We need a spoke for a 32-spoke bicycle rear wheel: 1.6 million a year. It ties the hub flange to a nipple in the rim.

Take the centre of the flange hole as datum. The flange is 3 mm thick; the hole is 2.6 mm, countersunk to 3.4 mm on both faces, and its axis runs across the spoke. The spoke enters by its rim end. The nipple's seat lies 288 mm away, within 1 mm for every position in the wheel. Its thread is 2.3 mm x 0.45, running from 6 mm on the hub side of the seat to 2 mm beyond it, where the screwdriver slot begins. At least 5 mm must engage.

Standing tension is 1,100 N, and hard braking can add 470 N. It sees rain and road salt.

At 1,570 N a 2.0 mm wire sees 1,570/3.14 = 500 MPa, and the thread's core, about 1.75 mm across, sees 1,570/2.4 = 650 MPa. Hard-drawn 304 stainless bears both, and it resists salt. The wire is cold headed, bent and thread rolled, then blackened.

The head is 3.8 mm across, so it cannot pull through the 3.4 mm countersink. From under the head to the spoke's centre line is 4.3 mm: 3 mm of flange, 1 mm of wire radius and 0.3 mm to spare. The elbow's centre line has a 2.2 mm radius, more than one wire diameter, so the bend does not crack.

Rolling raises the thread to 2.3 mm, which still passes the 2.6 mm hole. The length from elbow to tip is 289 mm. The tip therefore ends about 1 mm past the nipple's seat, short of the slot, with some 7 mm of thread engaged. The thread is 10 mm long, which leaves some for truing.

CAD program (OpenSCAD, mm):

```openscad
// Spoke. The origin is the elbow's corner, where the two centre lines meet;
// the flange hole's centre lies 2.8 mm from it along +X, toward the head.
// The rim end points along +Z.

$fn = 96;

SPOKE_D = 2;
SPOKE_L = 289;
ELBOW = 4.3;
ELBOW_R = 2.2;
HEAD_D = 3.8;
HEAD_H = 1;
SPOKE_THREAD_D = 2.3;
SPOKE_THREAD_L = 10;

eps = 0.01;

module spoke() {
    translate([ELBOW_R - eps, 0, 0])
        rotate([0, 90, 0])
            cylinder(d = SPOKE_D, h = ELBOW - ELBOW_R + 2 * eps);

    translate([ELBOW_R, 0, ELBOW_R])
        rotate([90, 0, 0])
            rotate(180)
                rotate_extrude(angle = 90)
                    translate([ELBOW_R, 0])
                        circle(d = SPOKE_D);

    translate([0, 0, ELBOW_R - eps])
        cylinder(d = SPOKE_D, h = SPOKE_L - ELBOW_R);
}

module head() {
    translate([ELBOW, 0, 0])
        rotate([0, 90, 0])
            cylinder(d = HEAD_D, h = HEAD_H);
}

module thread() {
    translate([0, 0, SPOKE_L - SPOKE_THREAD_L])
        cylinder(d = SPOKE_THREAD_D, h = SPOKE_THREAD_L);
}

union() {
    spoke();
    head();
    thread();
}
```
